- Brings the light of eleven LEDs from a circuit board up to the windows in a metal lid.
- Datum: underside of the lid's ceiling, z up; x and y from the middle of the box. The ceiling is 2.5 mm thick.
- Round windows: six, 3 mm across, at y 12.4, from x 26.4 every 5.1 toward −x.
- Bar windows: five rounded slots, 3.2 × 1.5, at y 16.8, from x 21.8 every 4 toward −x.
- An LED lies under each window, on a board whose top is at z −10.2. Keep 1.2 mm free above the board.
- The windows must stay closed to dust, and nothing may stand out of the lid.
- It goes in from below, in one movement.
- 4,000 a year.

Eleven loose light pipes would cost eleven handlings, so they are one moulding in clear polycarbonate, from a polished mould. A web 1.5 mm thick lies against the ceiling, joins them all and gives a face for the glue.

Above the web a stud fills each window. The studs are 2.4 mm high, so they end 0.1 mm below the lid's surface, and they have about 0.12 mm of play all round so that all eleven enter together. Below the web a rod runs down to each LED and ends at z −8.8, 1.4 mm above the board. The round rods taper from 2.6 to 2.2 mm and the others are drafted by 1°, so they leave the mould without marks.

The shared web has a price: some light strays to the next window. How much shows has to be tried with the lamps lit.

The model, in FreeCAD:

```python
"""Light guide. A web under the lid's ceiling (z = 0), with rods down to the LEDs and studs up into the lid."""

import math

import FreeCAD as App
import Part
from FreeCAD import Vector

DRAFT = 1  # degrees, on the rods and studs of the bar windows
LID_Z = 85
LID_H = 7.5
MENU_LAMPS, MENU_LAMP_D = [(26.4 - 5.1 * k, 12.4) for k in range(6)], 3
BAR_PITCH, BAR_L, BAR_W = 4, 3.2, 1.5
BAR_LAMPS = [(21.8 - BAR_PITCH * k, 16.8) for k in range(5)]
LID_WALL = 2.5
BOARD_Z = 78.2
BOARD_T = 1.6
BOARD_TOP = BOARD_Z + BOARD_T


def drafted(length, width, radius, at, z0, z1, angle):
    """The rounded rectangle at z0, drawn to z1 with its sides leaning in."""
    inset = abs(z1 - z0) * math.tan(math.radians(angle))
    return Part.makeLoft([
        rounded(length, width, radius, at, z0),
        rounded(length - 2 * inset, width - 2 * inset, radius - inset, at, z1),
    ], True, True)


def rounded(length, width, radius, at, z):
    x, y = at
    dx, dy = length / 2 - radius, width / 2 - radius
    corners = [(x + dx, y + dy), (x - dx, y + dy), (x - dx, y - dy), (x + dx, y - dy)]
    arcs = [
        Part.makeCircle(radius, Vector(cx, cy, z), Vector(0, 0, 1), 90 * k, 90 * k + 90)
        for k, (cx, cy) in enumerate(corners)
    ]
    edges = []
    for k, arc in enumerate(arcs):
        following = arcs[(k + 1) % 4]
        start = arc.valueAt(arc.LastParameter)
        end = following.valueAt(following.FirstParameter)
        edges += [arc, Part.makeLine(start, end)]
    return Part.Wire(edges)


web, reach = 1.5, BOARD_TOP + 1.4 - (LID_Z + LID_H - LID_WALL)
(x1, menu_y), (x0, _) = MENU_LAMPS[0], MENU_LAMPS[-1]
bar_x, bar_y = BAR_LAMPS[2]
parts = [
    drafted(x1 - x0 + 3.8, 4.4, 1.5, ((x0 + x1) / 2, menu_y), 0, -web, 2),
    drafted(5 * BAR_PITCH + 0.6, 6, 1, (bar_x, bar_y - 1.8), 0, -web, 2),
]
for x, y in MENU_LAMPS:
    parts.append(Part.makeCone(2.2 / 2, 2.6 / 2, -web - reach, Vector(x, y, reach)))
    parts.append(Part.makeCone(MENU_LAMP_D / 2 - 0.12, MENU_LAMP_D / 2 - 0.17, LID_WALL - 0.1, Vector(x, y, 0)))
for x, y in BAR_LAMPS:
    parts.append(drafted(BAR_L - 0.4, BAR_W + 0.6, 0.6, (x, y - 0.3), -web, reach, DRAFT))
    parts.append(drafted(BAR_L - 0.25, BAR_W - 0.25, 0.6, (x, y), 0, LID_WALL - 0.1, DRAFT))
guide = parts[0].multiFuse(parts[1:]).removeSplitter()

result = guide
Part.show(result)
```
